- Carries a 58 mm encoder behind a servo motor's resolver, in line with the shaft. Datum: the seat on the rear shield, rearward positive.
- Shield: a round pilot 73.96 across stands 5.8 proud of the seat; three M4 threads on an 89 circle, at 30°, 150° and 270°.
- Encoder: seat face at 39, pilot 50 × 3, three M4 threads on a 42 circle at the same angles.
- Coupling: 18 across, from 14 to 34. It is already fixed to the encoder when this part is put on from the shaft's side. Its other set screw, at 17, is tightened afterwards from the side, at 0°.
- The resolver's leads, with a 10 × 6 plug, come out at the top (90°), near 17.
- Space: radius 44 beyond 20, where a cable loops round; radius 50 below that.
- Dry and sealed; only the encoder's 0.3 kg to carry. 1,000 a year.

What counts is that two pilots share an axis, and a turned part gives that cheaply. It is a cup in 6061-T6, turned from bar; the bellows coupling takes up what error is left between the two clampings.

The foot is 98 across and 4 thick, with its M4 heads just outside the 80 mm barrel. The barrel is bored to 74 for the shield's pilot, so its wall is 3 mm, ample for 0.3 kg. Its end plate, 4 mm thick, carries the encoder on the seat at 39, and a rim 2.5 high centres the 50 mm pilot.

The hole in the plate is 26, so the part passes over the 18 mm coupling. Two 18 mm windows, both centred at 17, go through the wall: the one at 0° lets the key reach the set screw, the one at 90° lets out the resolver's plug and leads.

The model, in FreeCAD:

```python
"""Encoder adapter."""

import math
import FreeCAD as App
import Part
from FreeCAD import Vector

HOUSING_AT, HOUSING_L = 55, 291
HOUSING_END = HOUSING_AT + HOUSING_L
REAR_PLATE_T = 6
CLAMP_ANGLES = (30, 150, 270)
ADAPTER_PILOT, ADAPTER_D, ADAPTER_FOOT_D, ADAPTER_T, ADAPTER_SCREW_R = 74, 80, 98, 4, 44.5
ADAPTER_WINDOW, ADAPTER_WINDOW_AT, LEAD_WINDOW, KEY_WINDOW = 18, 369, 90, 0  # angles: one window for the resolver's plug and leads, one for the coupling's key
ENCODER_AT = 391
ENCODER_PILOT = 50
ENCODER_PILOT_H = 3
ENCODER_SCREW_R = 21
COVER_AT = HOUSING_END + REAR_PLATE_T
CLEARANCE = {2.5: 2.9, 3: 3.4, 4: 4.5, 5: 5.5, 6: 6.6}


def polar(r, angle):
    return r * math.cos(math.radians(angle)), r * math.sin(math.radians(angle))


def section(*points):
    """Half the section of a round piece, as (radius, z)."""
    corners = [Vector(r, 0, z) for r, z in points]
    return Part.Face(Part.makePolygon(corners + corners[:1]))


def bore(places, d, depth):
    """Holes that go down the z of each place."""
    return [Part.makeCylinder(d / 2, depth, place, Vector(0, 0, -1)) for place in places]


def rears(points, z):
    return [Vector(*p, z) for p in points]


ADAPTER_SCREWS = [polar(ADAPTER_SCREW_R, a) for a in CLAMP_ANGLES]
ENCODER_SCREWS = [polar(ENCODER_SCREW_R, a) for a in CLAMP_ANGLES]
ADAPTER_SEAT_Z = ENCODER_AT - COVER_AT
ADAPTER_L = ADAPTER_SEAT_Z + ENCODER_PILOT_H - 0.5
ADAPTER_HOLE = 26

# The windows are cut from the axis outwards, each through one side of the wall
window_centre = Vector(0, 0, ADAPTER_WINDOW_AT - COVER_AT)
ADAPTER_WINDOWS = [Part.makeCylinder(ADAPTER_WINDOW / 2, ADAPTER_D, window_centre, Vector(*polar(1, a), 0))
                   for a in (LEAD_WINDOW, KEY_WINDOW)]

profile = section((ADAPTER_PILOT / 2 + 0.5, 0), (ADAPTER_FOOT_D / 2, 0), (ADAPTER_FOOT_D / 2, ADAPTER_T), (ADAPTER_D / 2, ADAPTER_T), (ADAPTER_D / 2, ADAPTER_L - 1), (ADAPTER_D / 2 - 1, ADAPTER_L),
                  (ENCODER_PILOT / 2 + 0.3, ADAPTER_L), (ENCODER_PILOT / 2 + 0.01, ADAPTER_L - 0.3), (ENCODER_PILOT / 2 + 0.01, ADAPTER_SEAT_Z), (ADAPTER_HOLE / 2, ADAPTER_SEAT_Z),
                  (ADAPTER_HOLE / 2, ADAPTER_SEAT_Z - ADAPTER_T), (ADAPTER_PILOT / 2, ADAPTER_SEAT_Z - ADAPTER_T), (ADAPTER_PILOT / 2, 0.5))
adapter = profile.revolve(Vector(0, 0, 0), Vector(0, 0, 1), 360)
adapter = adapter.cut(bore(rears(ADAPTER_SCREWS, ADAPTER_T), CLEARANCE[4], ADAPTER_T))
adapter = adapter.cut(bore(rears(ENCODER_SCREWS, ADAPTER_SEAT_Z), CLEARANCE[4], ADAPTER_T))
adapter = adapter.cut(ADAPTER_WINDOWS)

result = adapter
Part.show(result)
```
